A fixed axle that carries one drive wheel of a 12 kg indoor robot, so that the gearmotor behind it carries none of the weight. Datum: outer face of the 4 mm frame plate, z outward on the wheel's axis.

- The motor's 12 mm boss stands 2 mm out of the plate, and its 6 mm shaft runs on out through the stub.
- Fixing points: gearbox threads M3 at (±13.4, −0.75), reached through the plate, and M3 threads in the plate at (0, ±13.4).
- Two ball bearings, 15 × 24 × 5, sit side by side from z 9 to 19. They must come off with the wheel.
- The shaft sets the wheel's place along the axis; nothing else may.
- Worst load: 75 N across the axis at z 20, when the robot rocks onto one side.
- 6,000 a year.

Coaxial diameters with one close fit call for turning, and free-cutting steel suits it. The journal is 14.98 mm, a sliding fit, so the bearings leave with the wheel. A 7 mm bore clears the shaft.

The shoulder stops at z 8.5, half a millimetre short of the bearings. If it touched them, the screw that holds the wheel on the shaft would pull against the gearbox.

Strength doesn't set the size. At the shoulder, 75 N with a lever of 11.5 mm gives 860 N·mm on a section of 316 mm³, or under 3 MPa. The bearing and the shaft fix both diameters.

A flange 35 across and 3 thick spreads the load on the plate. It has four 3.4 mm holes: two screws pass on into the gearbox and two hold the stub itself. A recess 12.1 across and 2.5 deep fits over the motor's boss and centres the stub on it. Blackening protects the surface.

CAD program (OpenSCAD, mm):

```openscad
// Wheel stub.
// The wheel's bearings slide on, and come off with the wheel. The motor's shaft
// passes through and places the wheel; the shoulder stands clear, so that the
// hub's screw doesn't pull on the gearbox.

$fn = 96;

CLEAR = 3.4;
PLATE = 4;
WHEEL_Y = 76;
WHEEL_ROOM = 0.5;  // between the stub's shoulder and the wheel's bearings
STUB_D = 14.98;
FRAME_Y = 63;
STUB_SHOULDER = WHEEL_Y - WHEEL_ROOM - FRAME_Y - PLATE;
MOTOR_HOLES = [[-13.4, -0.75], [13.4, -0.75]];
STUB_HOLES = [[0, -13.4], [0, 13.4]];
FLANGE = 3;
eps = 0.01;

module wheel_stub() {
    difference() {
        rotate_extrude()
            polygon([
                [3.5, 2.5], [6.05, 2.5], [6.05, 0], [17.5, 0],
                [17.5, FLANGE], [8.75, FLANGE],
                [8.75, STUB_SHOULDER], [STUB_D / 2, STUB_SHOULDER],
                [STUB_D / 2, 18.5], [7, 19], [3.5, 19]
            ]);
        for (p = concat(MOTOR_HOLES, STUB_HOLES))
            translate([p[0], p[1], -eps])
                cylinder(h = FLANGE + 2 * eps, d = CLEAR);
    }
}

wheel_stub();
```
